Each of a drone's four legs is a tube that leaves a flat sheet wall at a slant. This part joins the two. 240 a year; one shape must serve all four corners.

Datum: the point where the leg's axis meets the wall's outer face.

- The axis runs down and away from the wall at 32.7° to it.
- Leg: tube 25 mm outside, 21 mm bore. Its end is 54 mm from the datum along the axis, and it may be cross-drilled. It runs straight to a bend 240 mm out from the wall and 344 mm below the datum, then turns back in to the foot.
- Wall: 2.5 mm aluminium sheet, reached from inside for fixing.
- Landing: 340 N upward at the foot, which lies 209 mm along the wall, 162 mm out from it and 486 mm below the datum.
- The leg must come off for repair.
- Outdoors.

The foot's load twists the joint in the wall's plane with 340 N x 0.209 m = 71 N m, and pries it off with 55 N m. Two M6 screws from inside the wall take both. They are 48 mm apart along the leg's line, so the twist puts 1.5 kN on each.

The lower screw would miss a plain round bar, because the leg has already left the wall there. The body is therefore a 25 mm round with a heel that fills the wedge between leg and wall and has room for a thread 11 mm deep.

It is milled from 6061. The slant face and its threads are cut on an angle plate. The spigot is 20.7 mm across and 40 mm long, a loose fit in the raw tube, and is cross-drilled for one M5 bolt. The shape is symmetrical about the leg's plane, so it fits every corner.

The model, in build123d:

```python
"""Leg lug. A spigot for the leg on a gusseted foot, which two screws from inside draw onto the wall.
The origin is the datum; z runs down the leg's axis, and y points away from the wall, square to the leg."""

from math import acos, atan2, cos, degrees, hypot, radians, sin, sqrt, tan
from build123d import *

CLEAR = {2.5: 2.9, 3: 3.4, 4: 4.5, 5: 5.5, 6: 6.6}
TAP_DRILL = {2.5: 2.05, 3: 2.5, 4: 3.3, 5: 4.2, 6: 5.0, 8: 6.8}
PITCH = {2.5: 0.45, 3: 0.5, 4: 0.7, 5: 0.8, 6: 1.0, 8: 1.25}
LEAD_IN = 0.5
PLAY = 0.15  # a side, in a raw tube or a laser-cut hole
SLEEVE_D = 46
RACK_HALF = 160
LEG_D = 25
LEG_WALL = 2
LEG_TOP = (127, RACK_HALF, 499)
SKID_X = 336
KNEE_Y = 400
KNEE_Z = 155
LUG_BODY, LUG_TIP, LUG_HEEL = 54, 20, (7, -30)
LUG_SPIGOT, LUG_CROSS, LUG_BOLTS, LUG_THREAD = 40, 76, (-48, 0), 11
LOW = (Align.CENTER, Align.CENTER, Align.MIN)
HIGH = (Align.CENTER, Align.CENTER, Align.MAX)


def facing(point, way):
    """A place at the point, with its z along way."""
    return Plane(point, z_dir=way).location


def polar(radius, angle):
    return radius * cos(radians(angle)), radius * sin(radians(angle))


def wrapped(lower, upper=(), d=SLEEVE_D):
    """A circle, with flanks that run tangent from it to corners (half width, y) below and above."""
    def tangent(corner, side):
        return polar(d / 2, degrees(atan2(corner[1], corner[0]) + side * acos(d / 2 / hypot(*corner))))
    with BuildSketch() as section:
        Circle(d / 2)
        for corners, side in ((lower, 1), (upper, -1)):
            if corners:
                right = [tangent(corners[0], side), *corners]
                outline = [*right, *((-y, z) for y, z in reversed(right))]
                Polygon(*outline[::-side], align=None)
    return section.sketch


def bore(places, d, depth):
    """Flat-bottomed holes in the piece in hand, sunk along -z of each place."""
    with Locations(*places):
        Cylinder(d / 2, depth, align=HIGH, mode=Mode.SUBTRACT)


def drilled_depth(size, thread):
    return thread + 3 * PITCH[size]


def tapped(places, size, thread):
    """Blind threads, each with the end of its tapping drill."""
    r, depth = TAP_DRILL[size] / 2, drilled_depth(size, thread)
    bore(places, size, thread)
    bore(places, 2 * r, depth)
    with Locations(*[place * Pos(0, 0, -depth) for place in places]):
        Cone(0, r, r * tan(radians(20)), align=HIGH, mode=Mode.SUBTRACT)


LEG_LEAN = (SKID_X - LEG_TOP[0]) / (LEG_TOP[2] - LEG_D / 2)
LEG_START = Vector(LEG_TOP)
LEG_KNEE = Vector(LEG_TOP[0] + LEG_LEAN * (LEG_TOP[2] - KNEE_Z), KNEE_Y, KNEE_Z)
LEG_WAY = (LEG_KNEE - LEG_START).normalized()
LUG_SLANT = degrees(acos(sqrt(1 - LEG_WAY.Y ** 2)))
LUG_FACE = Plane((0, 0, 0), x_dir=(1, 0, 0), z_dir=(0, cos(radians(LUG_SLANT)), sin(radians(LUG_SLANT)))).location


def across(z, reach):
    """A place on the -x side of the lug, looking outward."""
    return facing((-reach, 0, z), (-1, 0, 0))


LUG_SPIGOT_D = LEG_D - 2 * (LEG_WALL + PLAY)
LUG_THREADS = [LUG_FACE * Pos(0, y) * Rot(180, 0, 0) for y in LUG_BOLTS]


def lug_section():
    return wrapped([LUG_HEEL], d=LEG_D)


with BuildPart() as lug:
    extrude(Plane.XY.offset(LUG_BODY) * lug_section(), -LUG_BODY - LUG_TIP)
    with Locations((0, 0, LUG_BODY)):
        Cylinder(LUG_SPIGOT_D / 2, LUG_SPIGOT, align=LOW)
    chamfer(lug.edges().sort_by(Axis.Z)[-1], 2 * LEAD_IN)
    split(bisect_by=Plane(LUG_FACE), keep=Keep.TOP)
    tapped(LUG_THREADS[:1], 6, LUG_THREAD)
    bore(LUG_THREADS[1:], 6, LEG_D)
    bore([across(LUG_CROSS, LEG_D)], CLEAR[5], 2 * LEG_D)

result = lug.part
```
